Eight microphones sit round an ultrasonic emitter in a drone's nose, and its ringing deafens them. Design the piece between board and nose that keeps the two apart and leads outside sound to each microphone.

Origin: the emitter's axis at the board's front face, z forward, mm. The emitter is a can, 9.9 across and 7.1 high. The microphones listen through 0.5 holes in the board, on a 6.3 radius, the first at 22.5° and then every 45°. The board is 0.8 thick and has a notch 1.4 wide, open outward, whose round end is centred on (−6.6, 0).

In front, a flat membrane 16 across lies at z = 7.35, backed by a honeycomb with a pitch of 1.85 and webs of 0.62. Sound may not leak from one way to the next at either end. The room round the axis is 16 across. Dew occurs. Quantity: 5,000 a year.

Ringing travels through anything stiff, so the piece is very soft silicone, 20 Shore A, pressed in a mould. It is a sleeve 15.1 mm across. The bore of 9.4 mm stretches over the 9.9 mm can, which damps the can and holds the sleeve without glue.

Eight ducts of 1.3 mm run through the wall, one over each hole in the board. They leave 0.6 mm of rubber outside and 0.95 mm toward the bore.

The free length is 8.25 mm for a gap of 7.35 mm. The squeeze of 0.9 mm, 11 %, presses both ends flat and seals each duct at the board and at the membrane.

Where the honeycomb's webs meet, they could cover about three quarters of a 1.3 mm opening. So each duct widens at the front into a curved slot 2 mm deep and about 3.8 mm long, which spans two cells. A pip 1.3 mm across and 0.7 mm long enters the board's notch, so the ducts can't be fitted out of line.

CAD program (build123d, mm):

```python
"""Sonar boot. Sleeve of the emitter and gasket of the microphones, with a sound duct for each, at its free length; z = 0 at its face on the board."""

import math
from build123d import *

DOWN = (Align.CENTER, Align.CENTER, Align.MAX)
CUT = Mode.SUBTRACT
GRILLE_T = 1
GRILLE_SUNK = 0.1
SONAR_DEPTH = 8.65
SONAR_T = 0.8
NOSE_MICS = 8
NOSE_PORT_R = 6.3
BOOT_R, BOOT_BORE, BOOT_SQUEEZE, BOOT_DUCT_D, BOOT_PIP_D, BOOT_PIP_R = 7.55, 9.4, 0.9, 1.3, 1.3, 6.6  # 20 Shore A
BOOT_MOUTH_ARC = 22
BOOT_MOUTH_DEPTH = 2
MEMBRANE_T = 0.2


def polar(radius, degrees):
    return radius * math.cos(math.radians(degrees)), radius * math.sin(math.radians(degrees))


NOSE_PORTS = [polar(NOSE_PORT_R, (k + 0.5) * 360 / NOSE_MICS) for k in range(NOSE_MICS)]

length = SONAR_DEPTH - GRILLE_SUNK - GRILLE_T - MEMBRANE_T + BOOT_SQUEEZE
with BuildPart() as boot:
    with BuildSketch():
        Circle(BOOT_R)
        Circle(BOOT_BORE / 2, mode=CUT)  # stretched over the emitter
        with Locations(*NOSE_PORTS):
            Circle(BOOT_DUCT_D / 2, mode=CUT)
    extrude(amount=length)
    with BuildSketch(Plane.XY.offset(length)):  # each duct's mouth spans two cells of the honeycomb
        with PolarLocations(0, NOSE_MICS, 180 / NOSE_MICS):
            SlotArc(Edge.make_circle(NOSE_PORT_R, start_angle=-BOOT_MOUTH_ARC / 2, end_angle=BOOT_MOUTH_ARC / 2), BOOT_DUCT_D + 0.1)
    extrude(amount=-BOOT_MOUTH_DEPTH, mode=CUT)
    with Locations((-BOOT_PIP_R, 0)):  # clocks it on the board
        Cylinder(BOOT_PIP_D / 2, SONAR_T - 0.1, align=DOWN)

result = boot.part
```
